One piece closes a servo motor's rear and carries the rear bearing and encoder. From the motor's front face, the housing ends at 218 mm with a 63 mm bore, 62 mm in front of 210 mm, and M3 threads on a 70 mm circle, 55.5° from level and every 90°; the bearing, 28 mm across, lies at 170 to 178 mm, arrives on the rotor, carries 146 N, must slide with heat and is backed by a wave washer and shim, 2.1 mm together; the encoder, 36.5 mm across, starts at 183 mm, floats 0.5 mm each way and hangs on two M3 screws 45 mm apart; and a 61.6 x 2 mm lid ends flush at 222 mm, on M3 screws at 45° on a 48 mm circle. Leads, one from the winding, leave upward through a 14 mm square opening at 203 mm; the header for the motor's plug, its underside 18 mm above the axis, reaches back over the hub to 169.6 mm; the joints keep IP54 at 95 °C; 5,000 a year.

The shape is a deep cup with a hub in front of its floor, so I die-cast it in A380 with at least 1.5° of draft and machine only what must fit. Spigot (62.96 mm) and bearing seat (28.02 mm) are turned in one chucking, which keeps them concentric. The seat's 0.02 mm of play lets the bearing slide, and a funnel 0.8 mm wider in radius leads it in blind. The seat runs on to 180.1 mm for washer and shim.

The cup's floor is sunk 0.8 mm over 38.6 mm, so the encoder body can float while only its two ears sit on metal. Four ribs in the cup carry the lid's threads. O-ring grooves, 2 mm wide and about 1.15 mm deep, lie in the spigot and under the lid. An 8 mm wide groove along the top takes the winding's lead past the cup's edge to the opening.

The part in FreeCAD (millimetres):

```python
"""Rear shield."""

import math
import FreeCAD as App
import Part
from FreeCAD import Vector

MOTOR_LENGTH = 222
STOCK = 0.6  # machining stock on castings
DRAFT = 1.5
LEAD_IN = 0.5
TAP_DRILL = {3: 2.5, 3.5: 2.9, 4: 3.3, 5: 4.2}
PITCH = {2: 0.4, 3: 0.5, 3.5: 0.6, 4: 0.7, 5: 0.8}
CLEARANCE = {2: 2.2, 3: 3.4, 3.5: 3.8, 4: 4.5}
BODY_R = 35
FLANK_ANGLE = 10
NOTCH = 23
NOTCH_R = 3
BACK = 38.5  # flat back of the housing, above the axis
HALF_WIDTH = (BODY_R - NOTCH * math.sin(math.radians(FLANK_ANGLE))) / math.cos(math.radians(FLANK_ANGLE))
TIE_CIRCLE, TIE_ANGLE = 70, 55.5
REAR_BEARING, REAR_BEARING_Z = (12, 17.1, 28, 8), 170  # 6001: it passes through the stator on the finished rotor
WAVE_HEIGHT = 1.6
SHIM_T = 0.5
REAR_SEAT_D = REAR_BEARING[2] + 0.02
REAR_BEARING_END = REAR_BEARING_Z + REAR_BEARING[3]
HOUSING_END = 218
HOUSING_BORE = 63
SPIGOT_D = HOUSING_BORE - 0.04
RING_GROOVE_W = 2
RING_GROOVE_DEPTH = 1.15
RING_GROOVE_D = HOUSING_BORE - 2 * RING_GROOVE_DEPTH
RING_SETBACK = 3.5  # from a seam to its O-ring
ENCODER_PORT = (203, 14, 14)
PORT_R = 4.5
REAR_HUB_Z, REAR_HUB_D, REAR_FUNNEL = 168, 34, 0.8
REAR_SEAT_Z = REAR_BEARING_END + WAVE_HEIGHT + SHIM_T
CUP_Z, CUP_FLOOR, CUP_D, CUP_BORE, CUP_HOLE = 179.5, 183, 60.4, 54.2, 22
LEAD_WAY_W, LEAD_WAY_FLOOR = 8, 28  # groove for the thermistor's lead
REAR_SPIGOT_Z = 211
LID_D, LID_T, LID_CIRCLE, LID_RING_D, LID_BOSS_D, LID_THREAD = 61.6, 2, 48, 58.5, 6.4, 7
LID_SEAT = MOTOR_LENGTH - LID_T
LID_RECESS_D = LID_D + 0.4
ENCODER_EARS = 45
ENCODER_RELIEF_D, ENCODER_RELIEF_Z = 38.6, CUP_FLOOR - 0.8  # the encoder floats with the shaft; only its spring plate's ears are seated

ORIGIN, X_AXIS, Z_AXIS = Vector(0, 0, 0), Vector(1, 0, 0), Vector(0, 0, 1)


def polar(r, angle):
    return r * math.cos(math.radians(angle)), r * math.sin(math.radians(angle))


def turned(point, angle):
    c, s = polar(1, angle)
    return (point[0] * c - point[1] * s, point[0] * s + point[1] * c, *point[2:])


def both(point):
    return [(-point[0], point[1]), point]


def mirrored(half):
    """The corners of a whole outline from those on its +x side."""
    return [*half, *[(-p[0], *p[1:]) for p in reversed(half)]]


def outline(corners, z=0):
    """A level wire from its corners, (x, y) or (x, y, radius)."""
    points, ends = [Vector(p[0], p[1], z) for p in corners], []
    for k, (corner, here) in enumerate(zip(corners, points)):
        radius = corner[2] if len(corner) > 2 else 0
        if not radius:
            ends.append((here, None, here))
            continue
        back = (points[k - 1] - here).normalize()
        on = (points[(k + 1) % len(points)] - here).normalize()
        half = back.getAngle(on) / 2
        run, rise = radius / math.tan(half), radius / math.sin(half) - radius
        ends.append((here + back * run, here + (back + on).normalize() * rise, here + on * run))
    edges = []
    for (start, middle, end), following in zip(ends, ends[1:] + ends[:1]):
        if middle is not None:
            edges.append(Part.Arc(start, middle, end).toShape())
        if end.distanceToPoint(following[0]) > 1e-6:
            edges.append(Part.LineSegment(end, following[0]).toShape())
    return Part.Wire(edges)


def inset(corners, by):
    """The corners of a counterclockwise outline moved inwards; a negative distance moves them outwards."""
    moved = []
    for k, corner in enumerate(corners):
        before, after = corners[k - 1], corners[(k + 1) % len(corners)]
        u = Vector(corner[0] - before[0], corner[1] - before[1], 0).normalize()
        v = Vector(after[0] - corner[0], after[1] - corner[1], 0).normalize()
        shift = by / (1 + u.dot(v))
        radius = corner[2] if len(corner) > 2 else 0
        if radius:
            radius -= math.copysign(by, by * u.cross(v).z)
        moved.append((corner[0] - (u.y + v.y) * shift, corner[1] + (u.x + v.x) * shift, radius))
    return moved


def drafted(corners, z, height, angle):
    """The outline raised (or sunk, with a negative height) and narrowing by the angle; a negative angle widens it."""
    far = inset(corners, lean(abs(height), angle))
    return Part.makeLoft([outline(corners, z), outline(far, z + height)], True, True)


def spun(profile):
    """A solid of revolution about z from (radius, z) corners."""
    return Part.Face(outline(profile)).rotated(ORIGIN, X_AXIS, 90).revolve(ORIGIN, Z_AXIS, 360)


def lean(depth, angle):
    return depth * math.tan(math.radians(angle))


def tapped(m, depth, at):
    """A blind tapped hole going down, with the drilled run-out under its thread."""
    core, end = TAP_DRILL[m] / 2, drill_depth(m, depth)
    point = lean(core, 20)
    hole = spun([(0, 0.2), (m / 2, 0.2), (m / 2, -depth), (core, -depth), (core, -end), (0, -end - point)])
    return hole.translated(Vector(*at))


def drill_depth(m, depth):
    return round(depth + 1.5 * PITCH[m] + 0.05, 2)


TIES = [polar(TIE_CIRCLE / 2, TIE_ANGLE + 90 * k) for k in range(4)]
LID_SCREWS = [polar(LID_CIRCLE / 2, 45 + 90 * k) for k in range(4)]
ENCODER_SCREWS = both((ENCODER_EARS / 2, 0))
CROWN = (BODY_R / math.cos(math.radians(FLANK_ANGLE)), 0, BODY_R)
SIDE = [(HALF_WIDTH, -NOTCH, 1), CROWN]
LOWER_HALF = [(NOTCH, -HALF_WIDTH, 1), (NOTCH, -NOTCH, NOTCH_R), *SIDE]
HOUSING_CORNERS = [turned(CROWN, -90), *mirrored([*LOWER_HALF, (HALF_WIDTH, NOTCH), (HALF_WIDTH, BACK, 0.8)])]


def ring_groove(z):
    return spun([(RING_GROOVE_D / 2, z - RING_GROOVE_W / 2), (BODY_R, z - RING_GROOVE_W / 2), (BODY_R, z + RING_GROOVE_W / 2), (RING_GROOVE_D / 2, z + RING_GROOVE_W / 2)])


def port(size, height):
    """A port's face, on a level plane at this height above the axis."""
    z, width, length = size
    corners = [(a * width / 2, z + b * length / 2, PORT_R) for a, b in ((1, -1), (1, 1), (-1, 1), (-1, -1))]
    return Part.Face(outline(corners)).rotated(ORIGIN, X_AXIS, 90).translated(Vector(0, height, 0))


def rear_shield_casting():
    """A deep cup that carries the rear bearing in front of its floor and the encoder behind it."""
    s, top, bore = STOCK, MOTOR_LENGTH + STOCK, REAR_BEARING[2] / 2
    deep, hub = LID_SEAT + s - CUP_FLOOR, REAR_HUB_D / 2

    room = spun([(0, top), (LID_RECESS_D / 2 - s + 0.2, top), (LID_RECESS_D / 2 - s - 0.2, LID_SEAT + s), (CUP_BORE / 2, LID_SEAT + s), (CUP_BORE / 2 - lean(deep, DRAFT), CUP_FLOOR, 0.6), (0, CUP_FLOOR)])
    relief = spun([(0, CUP_FLOOR), (ENCODER_RELIEF_D / 2, CUP_FLOOR), (ENCODER_RELIEF_D / 2 - LEAD_IN, ENCODER_RELIEF_Z, 0.8), (0, ENCODER_RELIEF_Z)])
    room = room.fuse(relief).removeSplitter()
    rib = drafted(
        [(LID_CIRCLE / 2 - LID_BOSS_D / 2, -LID_BOSS_D / 2, 3), (31, -LID_BOSS_D / 2), (31, LID_BOSS_D / 2), (LID_CIRCLE / 2 - LID_BOSS_D / 2, LID_BOSS_D / 2, 3)],
        LID_SEAT + s, -deep, -DRAFT,
    )
    for k in range(4):
        room = room.cut(rib.rotated(ORIGIN, Z_AXIS, 45 + 90 * k))

    casting = drafted(HOUSING_CORNERS, top, HOUSING_END - s - top, DRAFT)
    cup = spun([
        (0, HOUSING_END), (SPIGOT_D / 2 + s + 0.1, HOUSING_END), (SPIGOT_D / 2 + s - 0.2, REAR_SPIGOT_Z), (CUP_D / 2, REAR_SPIGOT_Z),
        (CUP_D / 2 - lean(REAR_SPIGOT_Z - CUP_Z, DRAFT), CUP_Z, 1.5), (hub + lean(CUP_Z - REAR_HUB_Z, 2), CUP_Z, 1.5), (hub, REAR_HUB_Z - s), (0, REAR_HUB_Z - s),
    ])
    casting = casting.fuse(cup).removeSplitter()
    casting = casting.cut(room)
    return casting.cut(spun([(0, REAR_HUB_Z - s), (bore - s + 0.3, REAR_HUB_Z - s), (bore - s - 0.3, REAR_SEAT_Z - s), (CUP_HOLE / 2 - s + 0.2, REAR_SEAT_Z - s), (CUP_HOLE / 2 - s - 0.2, CUP_FLOOR), (0, CUP_FLOOR)]))


def rear_turning():
    """The rear shield's turned contours, as (radius, z): spigot, bearing seat and the recess for the lid."""
    c, spigot, bore = LEAD_IN, SPIGOT_D / 2, REAR_SEAT_D / 2
    return (
        [(spigot - c, REAR_SPIGOT_Z), (spigot, REAR_SPIGOT_Z + 2 * c), (spigot, HOUSING_END), (51, HOUSING_END)],
        [(bore + REAR_FUNNEL, REAR_HUB_Z), (bore, REAR_BEARING_Z), (bore, REAR_SEAT_Z), (CUP_HOLE / 2, REAR_SEAT_Z), (CUP_HOLE / 2, CUP_FLOOR)],
        [(LID_RECESS_D / 2 + 0.3, MOTOR_LENGTH), (LID_RECESS_D / 2, MOTOR_LENGTH - 0.3), (LID_RECESS_D / 2, LID_SEAT)],
    )


spigot, seat, recess = rear_turning()
shield = rear_shield_casting()
shield = shield.cut(spun([(51, REAR_SPIGOT_Z - 1), (spigot[0][0], REAR_SPIGOT_Z - 1), *spigot]))
shield = shield.cut(spun([(0, REAR_HUB_Z - 1), (22, REAR_HUB_Z - 1), (22, REAR_HUB_Z), *seat, (0, CUP_FLOOR)]))
shield = shield.cut(spun([(0, MOTOR_LENGTH + 1), (51, MOTOR_LENGTH + 1), (51, MOTOR_LENGTH), *recess, (0, LID_SEAT)]))
shield = shield.cut(ring_groove(HOUSING_END - RING_SETBACK))

groove_base = Vector(0, 0, LID_SEAT - RING_GROOVE_DEPTH)
lid_groove = Part.makeCylinder((LID_RING_D + RING_GROOVE_W) / 2, RING_GROOVE_DEPTH, groove_base)
lid_groove = lid_groove.cut(Part.makeCylinder((LID_RING_D - RING_GROOVE_W) / 2, RING_GROOVE_DEPTH, groove_base))
shield = shield.cut(lid_groove)

shield = shield.cut(port(ENCODER_PORT, BACK).extrude(Vector(0, -14, 0)))
shield = shield.cut(Part.makeBox(LEAD_WAY_W, 5, ENCODER_PORT[0] - REAR_HUB_Z, Vector(-LEAD_WAY_W / 2, LEAD_WAY_FLOOR, REAR_HUB_Z)))
for x, y in TIES:
    shield = shield.cut(Part.makeCylinder(CLEARANCE[3] / 2, MOTOR_LENGTH - HOUSING_END, Vector(x, y, HOUSING_END)))
for x, y in ENCODER_SCREWS:
    shield = shield.cut(Part.makeCylinder(3 / 2, CUP_FLOOR - CUP_Z, Vector(x, y, CUP_Z)))
for x, y in LID_SCREWS:
    shield = shield.cut(tapped(3, LID_THREAD, (x, y, LID_SEAT)))

result = shield.removeSplitter()
Part.show(result)
```
